The load tray of a small guided cart lies on a frame of 20 mm square steel tube and has to be held down at four points. At each point two rails meet at a right angle; measured from the inside corner of their faces, an M5 stud hangs from the tray at 12 mm from both, with a 6.5 mm base 0.8 mm thick, and may be 0.75 mm off its place. A flanged nut, 11.8 mm across, goes on from below. The tray must bear on the tubes alone, so nothing may stand above their tops. Its weight and payload go straight into the rails; what remains here is clamping and a share of the 125 N push in a hard stop. Make 600 a year, for indoor use.

This is a small flat plate welded into the corner, its top flush with the tubes. Laser-cut S235, 2.5 mm thick, welds readily to the rails and needs no folding.

The hole is cut at 8.2 mm. A bare 8 mm hole would let the stud's 6.5 mm base sink in with 0.75 mm to spare all round, which is exactly the error allowed. Powder coat, up to 0.1 mm thick on the hole's wall, would leave only 0.65 mm of that, so a stud at its limit would catch on the rim and hold the tray up. At 8.2 mm the hole still measures 8 mm when coated, and the tray lies flat. The nut's 11.8 mm flange covers the hole even with the stud at its limit, and over 5 mm still remains between the flange and each rail.

Both legs run 48 mm along the rails for a long weld, and the plate also braces the joint. The outer corner is cut off at 45° between 8 mm wide ends, since metal there would carry nothing. It is powder coated with the frame.

The part in FreeCAD (millimetres):

```python
"""Tray lug."""

import FreeCAD as App
import Part
from FreeCAD import Vector

PAN_T = 2.5
LUG_L = 48
LUG_HOLE = 12
STUD_HOLE = 8.2  # still 8 when powder coated: a stud may stand 0.75 off its place


def bore(shape, d, x, y, z0, z1):
    return shape.cut(Part.makeCylinder(d / 2, z1 - z0, Vector(x, y, z0)))


def outline(*points):
    corners = [Vector(x, y, 0) for x, y in points]
    return Part.Face(Part.makePolygon(corners + corners[:1]))


def make_tray_lug():
    profile = outline((0, 0), (LUG_L, 0), (LUG_L, 8), (8, LUG_L), (0, LUG_L))
    part = profile.extrude(Vector(0, 0, PAN_T))
    return bore(part, STUD_HOLE, LUG_HOLE, LUG_HOLE, 0, PAN_T)


result = make_tray_lug()
Part.show(result)
```
